Design the part that carries a robot's camera, video transmitter and ultrasonic rangefinder on its pan servo. The datum is the pan axis and the top face of the servo's 20 mm horn, which has M3 threads on a 14 mm circle and a centre screw to keep reachable. The servo hangs below the horn, down to 43.7 mm. The fixed parts in front of it reach 20.2 mm from the axis, and the head pans ±60° round them.

Facing forward, the rangefinder takes M2 screws 19 mm left at 0.5 mm below the horn's face and 19 mm right at 15.5 mm below. The camera takes two M3 screws 6 mm either side, 38 mm below. The transmitter hangs under everything on M3 screws 14 and 24 mm behind the axis, and its 4 mm lead needs an anchor 36.5 mm behind the axis on the left. Together they weigh 80 g, with knocks of 5 g. 60 a year.

Everything has to hang from the horn yet sit in front of and below the servo, so the part is a C that wraps round it: a top on the horn, a web in front and a floor underneath. One blank of 2 mm aluminium 5052-H32, laser-cut and bent twice, makes all three.

The web's inner face is 21 mm from the axis, 0.8 mm beyond anything fixed, so it clears at every pan angle. The floor's upper face is 47 mm down and passes 3.3 mm under the servo.

Two horn screws hold the top, and a 6 mm hole leaves the centre screw free. The web is 45 mm wide at the rangefinder and 20 mm at the camera. An ear on the floor's left edge has a slot for a cable tie, which goes round the ear's outer edge.

The 14 mm neck is the narrowest place between the horn and the load. Five times 80 g is 3.9 N, and the load's centre hangs about 50 mm below: a knock from front or back gives 195 / (14 x 2² / 6) = 21 MPa, about a tenth of yield.

The model, in FreeCAD:

```python
"""Head bracket."""

import math

import FreeCAD as App
import Part
from FreeCAD import Vector

LEFT, RIGHT = -1, 1
SIDES = (LEFT, RIGHT)
SHEET = 2
M3_CLEAR = 3.4
HORN_D = 20
HORN_CIRCLE = 14
HORN_ACCESS = 6
HORN_HOLES = [(HORN_CIRCLE / 2 * x, HORN_CIRCLE / 2 * y) for x, y in ((0, -1), (0, 1))]
TIE_SLOT = 4
TIE_STRIP = 5
RELIEF = 3
TIE_EAR = 4.5
HEAD_WEB, HEAD_DROP, HEAD_NECK_W, HEAD_W, HEAD_FLOOR_L = -21, 47, 14, 20, 29
SONAR = (43, 20)
SONAR_DROP = 8
SONAR_SCREWS = [(7.5, -19), (-7.5, 19)]  # height and y on the board
CAMERA_DROP = 41
CAMERA_SCREW_Y = 6
BASE_SCREWS = (14, 24)
FLOOR_TIE_X = 36.5  # the camera's lead is tied to the floor's left edge, outside the servo's sweep


def outline(corners):
    """A closed outline through corners (x, y) or (x, y, radius)."""
    points = [Vector(c[0], c[1], 0) for c in corners]
    edges, starts, ends = [], [], []
    arcs = []
    for i, corner in enumerate(corners):
        p = points[i]
        if len(corner) < 3:
            starts.append(p)
            ends.append(p)
            arcs.append(None)
            continue
        radius = corner[2]
        a = (points[i - 1] - p).normalize()
        b = (points[(i + 1) % len(points)] - p).normalize()
        angle = a.getAngle(b) / 2
        reach = radius / math.tan(angle)
        middle = p + (a + b).normalize() * (radius / math.sin(angle) - radius)
        starts.append(p + a * reach)
        ends.append(p + b * reach)
        arcs.append(Part.Arc(starts[-1], middle, ends[-1]).toShape())
    for i, arc in enumerate(arcs):
        if arc:
            edges.append(arc)
        edges.append(Part.LineSegment(ends[i], starts[(i + 1) % len(starts)]).toShape())
    return Part.Face(Part.Wire(edges))


def fold(x, z, half_width, up, t=SHEET):
    """The quarter round of a bend about a line along y, from -x to +z or -z. Its inner radius is one thickness."""
    start, way = Vector(x, -half_width, z), Vector(0, 1, 0)
    length = 2 * half_width
    ring = Part.makeCylinder(2 * t, length, start, way).cut(Part.makeCylinder(t, length, start, way))
    corner = Vector(x - 2 * t, -half_width, z if up else z - 2 * t)
    return ring.common(Part.makeBox(2 * t, length, 2 * t, corner))


def holes(centres, d):
    return [Part.makeCylinder(d / 2, SHEET, Vector(x, y, 0)) for x, y in centres]


neck, half, wing = HEAD_NECK_W / 2, HEAD_W / 2, SONAR[0] / 2 + 1
bend_x, high, low = HEAD_WEB + SHEET, -SHEET, SHEET - HEAD_DROP
sonar_screws = [(y, h - SONAR_DROP) for h, y in SONAR_SCREWS]

# Horn plate
seat_r = HORN_D / 2 + 1
root = -math.sqrt(seat_r**2 - neck**2)
rim = Part.Arc(Vector(root, -neck, 0), Vector(seat_r, 0, 0), Vector(root, neck, 0)).toShape()
sides = Part.makePolygon([
    Vector(root, neck, 0),
    Vector(bend_x, neck, 0),
    Vector(bend_x, -neck, 0),
    Vector(root, -neck, 0),
])
top = Part.Face(Part.Wire([rim] + sides.Edges)).extrude(Vector(0, 0, SHEET))
top = top.cut(holes([(0, 0)], HORN_ACCESS) + holes(HORN_HOLES, M3_CLEAR))

# Web, drawn as (y, z)
right = [(neck, high), (neck, high - 1.5), (neck + RELIEF, high - 1.5), (wing - 7, 3, 1), (wing, 3, 2), (wing, -19, 3), (half, -26, 5), (half, low)]
web = outline(right + [(-y, z, *r) for y, z, *r in right[::-1]]).extrude(Vector(0, 0, SHEET))
web = web.cut(
    holes(sonar_screws, 2)
    + holes([(k * CAMERA_SCREW_Y, -CAMERA_DROP + 3) for k in SIDES], M3_CLEAR)
)
web.Placement = App.Placement(Vector(HEAD_WEB - SHEET, 0, 0), App.Rotation(Vector(1, 1, 1), 120))

# Floor
ear, end = TIE_STRIP + TIE_EAR - half, FLOOR_TIE_X + TIE_EAR
floor = outline([(bend_x, half), (HEAD_FLOOR_L, half, 4), (HEAD_FLOOR_L, ear, 2), (end, ear, 2), (end, -half, 2), (bend_x, -half)]).extrude(Vector(0, 0, SHEET))
tie_slot = Part.makeBox(TIE_SLOT, SHEET, SHEET, Vector(FLOOR_TIE_X - TIE_SLOT / 2, TIE_STRIP - half, 0))
floor = floor.cut([tie_slot] + holes([(x, 0) for x in BASE_SCREWS], M3_CLEAR))
floor.translate(Vector(0, 0, -HEAD_DROP - SHEET))

bracket = top.multiFuse([
    fold(bend_x, high, neck, True),
    web,
    fold(bend_x, low, half, False),
    floor,
]).removeSplitter()

result = bracket
Part.show(result)
```
